Needle bearings 12 mm wide have to be held in side plates only 5 mm thick. Each of the two main shafts of a breaker's spring drive needs one such seat in each plate.

- Bearing: drawn cup, 20 x 26 x 12 mm, pressed in. It takes its roundness from its seat.
- Plate: 32 mm bore, 5 mm thick, with a 0.3 mm chamfer at each mouth of the bore.
- The parts on the shaft begin 2.2 mm inside the plate's inner face. They must find an end stop there, with 0.2 mm play.
- Outside, the next turning part begins 5.5 mm from the plate's outer face.
- Steady radial load: (3.1 kN x 81 + 0.54 kN x 75)/103 = 2.8 kN sideways, with 1.6 kN upward from the springs, together 3.2 kN. When the output lands, an estimated 16 kN for an instant.
- Greased, indoors, -25 to +40 °C.
- 6,000 a year, four to a mechanism.

A thin drawn cup needs support over its whole 12 mm, and the plate offers 5. This flanged ring, turned from C45 and nickel-plated, bridges the difference. It has a 3 mm wall and is as long as the bearing.

Its body is 0.03 mm larger than the plate's 32 mm bore and is pressed in from inside. Pressing closes the bore a little, so that is honed to size afterwards, just under 26 mm for the cup's own press fit.

The flange, 36 mm across and 2 mm thick, sets the depth. Its face is also the shaft's end stop, and a shaft that pushes outward only presses the flange harder onto the plate.

With 2 mm inside and 5 mm outside, the bearing's middle lies 1.5 mm from the plate's, so the load hardly tilts the housing. It also stays 0.5 mm clear of the part outside. Between its chamfers the plate's bore bears on 4.4 mm, so the landing blow gives 16,000 N / (32 x 4.4 mm²) = 114 MPa.

The part in CadQuery (millimetres):

```python
"""Bearing housing. x = 0 is the flange's free face, 2 mm inside the plate's inner face; x points outward."""

import cadquery as cq

PRESS = 0.03  # on a pressed seat
CUP_FIT = 0.015  # off the bore that takes a drawn cup: within N6, which is 0.011 to 0.024 here
LEAD_IN, EDGE = 0.5, 0.3  # chamfers on the outer edges, and at the bore's mouths
NEEDLE_BEARING = (20, 26, 12)  # HK2012: bore, outside, width
HOUSING_D, HOUSING_FLANGE = 32, (36, 2)

bore_r = (NEEDLE_BEARING[1] - CUP_FIT) / 2
body_r = (HOUSING_D + PRESS) / 2
flange_r, flange_end = HOUSING_FLANGE[0] / 2, HOUSING_FLANGE[1]
width = NEEDLE_BEARING[2]

# Half the section, turned about the x axis
housing = (
    cq.Workplane("XY")
    .polyline(
        [
            (EDGE, bore_r),
            (0, bore_r + EDGE),
            (0, flange_r - LEAD_IN),
            (LEAD_IN, flange_r),
            (flange_end, flange_r),
            (flange_end, body_r),
            (width - LEAD_IN, body_r),
            (width, body_r - LEAD_IN),
            (width, bore_r + EDGE),
            (width - EDGE, bore_r),
        ]
    )
    .close()
    .revolve(360, (0, 0, 0), (1, 0, 0))
)

result = housing
```
